Where the valve's stem leaves the water, five packing rings seal it in a stuffing box. This sleeve passes the gland flange's push down to them.

Measure from the mouth of the box, on the stem's axis. The box is 66 mm in bore, with a 1.5 mm chamfer at its mouth. The stem is 49.95 mm across, ground, and turns 90° in about half a minute; it must not be scored. New packing ends 14 mm below the mouth. The gland flange is a flat plate with a 52 mm hole, and its underside starts 18 mm above the mouth. As the packing settles, its bolts let it follow by up to 11 mm.

At the 15 bar shell test the packing pushes back with 2.2 kN. Some water weeps past in service, and the chamber can flood. The sleeve has to slide freely after years of that. One per valve, 400 a year.

The distances settle the length: 14 mm down to the packing and 18 mm up to the flange make 32 mm. That leaves more than the 11 mm by which the flange can follow.

The diameters decide what the sleeve may touch. Outside it is 65.7 mm, which leaves 0.15 mm a side in the box. Inside, at its lower end, it is 50.5 mm, which leaves about 0.27 mm a side round the stem. Pushed squarely sideways, it meets the box before it can reach the ground stem. Tipped, it wouldn't if the bore were that narrow all the way up: with new packing only 14 mm of it is in the box, and the chamfers at the mouth and on its own lower edge leave 12 mm of that to guide it. Its upper end, 19.5 mm further out, can lean 0.15 + 19.5 × 0.3 / 12 = 0.64 mm off centre, over twice the narrow gap round the stem, and would score it. So above the lower 10 mm the bore opens to 52 mm, which leaves 1 mm a side there; the lower 10 mm lies inside the box, where it can't reach the stem. Both gaps at the lower end are also small enough to keep the packing in its place.

I turn it from 304 stainless steel, because a rusted sleeve would seize in the wet box and the packing could no longer be tightened. Strength isn't the issue: 2,200 N on the opened end's ring section of 1,270 mm² is 1.7 MPa. The edges at both ends have 0.5 mm chamfers, so it enters the box without catching. The step in the bore slopes at 45°, so it has no sharp edge to scrape the stem when the sleeve is slipped over it.

The part in CadQuery (millimetres):

```python
"""Gland sleeve. Origin: the middle of its lower end, on the new packing, 14 mm below the mouth of the box; +z points out of the box."""

import cadquery as cq

STEM_D = 50
BOX_D = 66
SLEEVE_L = 32
RELIEF_D, RELIEF_FROM = 52, 10  # the upper bore, wide enough that a tipped sleeve can't reach the stem

relief = (  # its foot slopes into the narrow bore; its top stands out of the sleeve
    cq.Workplane("XY", origin=(0, 0, RELIEF_FROM))
    .circle(RELIEF_D / 2)
    .extrude(SLEEVE_L)
    .edges("<Z")
    .chamfer(1)
)

sleeve = (
    cq.Workplane("XY")
    .circle((BOX_D - 0.3) / 2)
    .circle((STEM_D + 0.5) / 2)
    .extrude(SLEEVE_L)
    .cut(relief)
    .edges("<Z or >Z")
    .chamfer(0.5)
)

result = sleeve
```
